Two blocks hold down the hinge rod of a pool robot's lid, one at each end; 40,000 a year. The lid weighs about 0.2 kg and is swung by hand.

Datum: the inner end of the block's place, on the floor of its pocket in the shell; x outward, z up. The pocket is 24.8 long and 14.2 wide. The rod is stainless, 4 mm thick, with its axis at z 11.3, and reaches to x 12. At x 0.3 to 2.6 the shell has a saddle under it, 3.9 mm wide. At x 17.5 stands a 6 mm boss, 7.5 high, for a 2.9 mm screw from above. The rod must not wander endways.

The lid's knuckles turn right beside the inner end, and the lid has a slot 25.2 mm wide for the block. Left and right mirror each other. Sun and pool water.

Left and right differ only by half a turn if the block is the same front and rear, so one shape and one tool serve both. It is acetal, which is stiff, bears pool water and moulds small details cleanly. It must be a UV-stabilised grade, as plain acetal chalks and turns brittle in the sun.

The block is an arch, 24 mm long, with a radius of 6.5 mm about the rod's axis, so the lid swings round it at an even distance. Inside it is hollow, with walls of about 2 mm and 2.6 mm at the ends, to avoid sinks. Round the screw it is solid and up to about 4 mm thick, so slight sinks may show there.

A slot in the inner end wall, 4.1 mm wide, comes down over the rod and holds it on the saddle. The rod's end stops 0.3 mm before the solid part round the screw, which keeps it in place endways. The screw head lies in a 7 mm counterbore over a 2 mm floor, which rests on the shell's boss. The outer end's edges are rounded by 4 mm, all but the one at its foot.

The model, in CadQuery:

```python
"""Hinge block. One shape for both sides: its inner end holds the rod down on a saddle of the shell, the screw sits near its outer end."""

from math import cos, radians, sin, tan
import cadquery as cq

DRAFT = 0.6
SMALL_HOLE = 3.2
TOP_LEAN = 15
TOP = cq.Plane(origin=(0, -50, 244), xDir=(1, 0, 0), normal=(0, -sin(radians(TOP_LEAN)), cos(radians(TOP_LEAN))))
HINGE = (99, 9)
HINGE_ROD_D = 4
BLOCK_IN, BLOCK_W, BLOCK_R, BLOCK_Z, BLOCK_SCREW, BLOCK_SEAT = 66, 24, 6.5, 267, 83.5, 276.5


def slope(height, angle=DRAFT):
    return height * tan(radians(angle))


def polar(radius, angle, centre=(0, 0)):
    return centre[0] + radius * cos(radians(angle)), centre[1] + radius * sin(radians(angle))


HINGE_AT = TOP.toWorldCoords((0, *HINGE)).toTuple()[1:]

axis, screw, seat = HINGE_AT[1] - BLOCK_Z, BLOCK_SCREW - BLOCK_IN, BLOCK_SEAT - BLOCK_Z


def arch(r):
    """The block's arched section, run along its whole width."""
    return (
        cq.Workplane("YZ")
        .moveTo(-r - 0.25, 0)
        .lineTo(r + 0.25, 0)
        .lineTo(*polar(r, 2, (0, axis)))
        .threePointArc(polar(r, 90, (0, axis)), polar(r, 178, (0, axis)))
        .close()
        .extrude(BLOCK_W)
    )


def ends(inset):
    """The space between the two drafted ends."""
    return (
        cq.Workplane("XZ")
        .polyline([(inset, 0), (BLOCK_W - inset, 0), (BLOCK_W - inset - 0.25, 20), (inset + 0.25, 20)])
        .close()
        .extrude(10, both=True)
    )


screw_floor = (
    cq.Workplane("XY", origin=(0, 0, seat - 2))
    .moveTo(screw - 5.2, 0)
    .rect(BLOCK_W - screw + 5.2, 20, centered=(False, True))
    .extrude(10, taper=-DRAFT)
)
room = arch(BLOCK_R - 2).intersect(ends(2.6)).cut(screw_floor)

hinge = arch(BLOCK_R).intersect(ends(0))
hinge = hinge.faces(">X").edges("not <Z").fillet(4)
hinge = hinge.cut(room)

screw_head = cq.Workplane(obj=cq.Solid.makeCone(7 / 2, 7 / 2 + slope(10, 1), 10, pnt=cq.Vector(screw, 0, seat)))
screw_hole = cq.Workplane("XY", origin=(screw, 0, seat - 2)).circle(SMALL_HOLE / 2).extrude(2)
hinge = hinge.cut(screw_head).cut(screw_hole)

half = HINGE_ROD_D / 2 + 0.05
rod_slot = (
    cq.Workplane("YZ")
    .polyline([(-half - 0.12, 0), (half + 0.12, 0), (half, axis + half), (-half, axis + half)])
    .close()
    .extrude(4)
    .edges("|X and >Z")
    .fillet(half - 0.05)
)

result = hinge.cut(rod_slot)
```
